A toy truck's tipping bed turns on this pin, which must stay in for good, whichever way a child pushes. It crosses a steel chassis whose two sides are 0.91 mm thick with outer faces 17 mm either side of the centre line, one pierced 3.15 mm and the other 2.45 mm; between them the bed's two ears, also 0.91 mm thick, have their outer faces at 13.2 mm and 3.3 mm holes. The rear wheels overlap both ends and can float in to 18.1 mm from the centre line. When the bed is pushed against its stop each ear loads the pin with up to 105 N, sand and damp get at it, and 200,000 are needed a year.

There is only 1.1 mm between the chassis and a wheel that has floated in, so a nut or a clip is out. I make a shouldered rivet, cold headed from C10C wire and zinc plated.

The head is 4.6 mm across and 0.7 mm high, which leaves 0.4 mm to the wheel. The 3 mm shank ends in a shoulder against the inner face of the far side. Beyond it a 2.3 mm tail with a 1.5 mm bore passes through the smaller hole and is rolled out to 3.7 mm, standing 0.45 mm proud. The shoulder backs the thin chassis side during rolling, so the channel isn't squeezed and the ears stay free.

Each ear sits 3.8 mm in from its support, so 105 N gives 400 N mm. On a 3 mm shank that is 150 MPa, which cold-headed steel carries.

The part in CadQuery (millimetres):

```python
"""Hinge pin."""

import cadquery as cq

PLATE = 0.91
FRAME_HALF = 17
PIN_D = 3
PIN_HEAD_D = 4.6
PIN_HEAD_H = 0.7
TENON_D = 2.3
TENON_BORE = 1.5
CLINCH_D = 3.7
CLINCH_H = 0.45


def pin_profile():
    """Radius and height round half the pin. Its shoulder backs the chassis' far side while the hollow tail is rolled over."""
    r, tenon, bore, end = PIN_D / 2, TENON_D / 2, TENON_BORE / 2, -FRAME_HALF
    tail = [(bore, end - CLINCH_H), (CLINCH_D / 2, end - CLINCH_H), (CLINCH_D / 2, end), (tenon, end)]
    return [(0, 0.4 - FRAME_HALF), (bore, 0.2 - FRAME_HALF), *tail, (tenon, PLATE - FRAME_HALF), (r, PLATE - FRAME_HALF), (r, FRAME_HALF),
            (PIN_HEAD_D / 2, FRAME_HALF), (PIN_HEAD_D / 2, FRAME_HALF + PIN_HEAD_H), (0, FRAME_HALF + PIN_HEAD_H)]


pin = (
    cq.Workplane("XZ")
    .polyline(pin_profile())
    .close()
    .revolve(360, (0, 0, 0), (0, 1, 0))
    .faces("<Z or >Z")
    .edges()
    .fillet(0.3)
)

result = pin
```
